Where a hand chain leaves its wheel, a roller on each side keeps the hanging strand in line. The roller turns on a fixed 7.98 mm steel pin between two faces 25 mm apart. The chain has 4 mm wire and links 14 mm wide. Its centreline passes 13.05 mm from the pin's axis and 14.9 mm from the first face, with every second link edge-on to the roller. An operator who pulls 350 N at 15 degrees off plumb loads the roller with about 90 N. It runs dry, indoors. Each hoist has four, so 8,000 are needed a year.

This is a small, lightly loaded part in large numbers, so it should come off a bar lathe in one go. Free-cutting steel 11SMnPb30 suits that, and zinc plating keeps it from rusting where the chain rubs.

The bore is 8.2 mm, which turns freely on the pin, and 90 N over the bore's length is under 0.5 MPa. The length of 24.5 mm leaves 0.5 mm of end play.

The outside is 14 mm. A round groove of 2.1 mm radius is cut to 12 mm diameter, so its floor lies 0.05 mm off the edge of a 14 mm link. The 4 mm wire settles in it and can't wander along the roller. The groove is 14.65 mm from one end, in line with the chain, so the roller has a right way round. Under the groove 1.9 mm of wall remains. Both outer edges have 0.5 mm chamfers.

CAD program (CadQuery, mm):

```python
"""Chain roller."""

import cadquery as cq

PLATE_T, SHEET_T = 6, 1.5  # hoist plates and covers
WASHER_SIZES = {6: (12, 6.4, 1.6), 8: (15, 8.4, 1.6), 12: (24, 13, 2.5), 22: (39, 23, 3)}  # ISO 7089; the 8 is ISO 7092
CHAIN_ROLLER = (14, 8.2, 24.5)
ROLLER_GROOVE = (12, 4.2)
SHOULDER_SCREW = [(6, 8.4), (4.6, 2.6), (7.98, 25), (13, 5.5)]  # ISO 7379
RIM_W = 25
HAND_RIM = 5.5
FRAME_Y = 24  # half the room between the plates
FACE_Y = FRAME_Y + PLATE_T
SPACER = (14, 6.8, 51)
BACK_Y = FACE_Y + SHEET_T + SPACER[2]  # inside of the wheel cover
BRAKE_Y = 30.8
BRAKE_D = 56
LINING_T = 2.5
HUB_D = 30
BRAKE_SEAT = [(BRAKE_D, 6.4), (HUB_D - 0.3, 10.3)]
RATCHET_T = 5.8
RATCHET_Y = BRAKE_Y + BRAKE_SEAT[0][1] + LINING_T
HAND_Y = RATCHET_Y + RATCHET_T + LINING_T

ROLLER_END, ROLLER_Y = (SHOULDER_SCREW[2][1] - CHAIN_ROLLER[2]) / 2, BACK_Y - WASHER_SIZES[6][2]
GROOVE_AT = ROLLER_Y - ROLLER_END - HAND_Y - HAND_RIM - RIM_W / 2  # along a roller

d, bore, length = CHAIN_ROLLER
groove_r = sum(ROLLER_GROOVE) / 2

groove = (
    cq.Workplane("XZ")
    .center(groove_r, GROOVE_AT)
    .circle(ROLLER_GROOVE[1] / 2)
    .revolve(360, (-groove_r, 0, 0), (-groove_r, 1, 0))
)

roller = (
    cq.Workplane("XY")
    .circle(d / 2)
    .extrude(length)
    .faces("<Z or >Z")
    .chamfer(0.5)
    .faces(">Z")
    .workplane()
    .hole(bore)
    .cut(groove)
)

result = roller
```
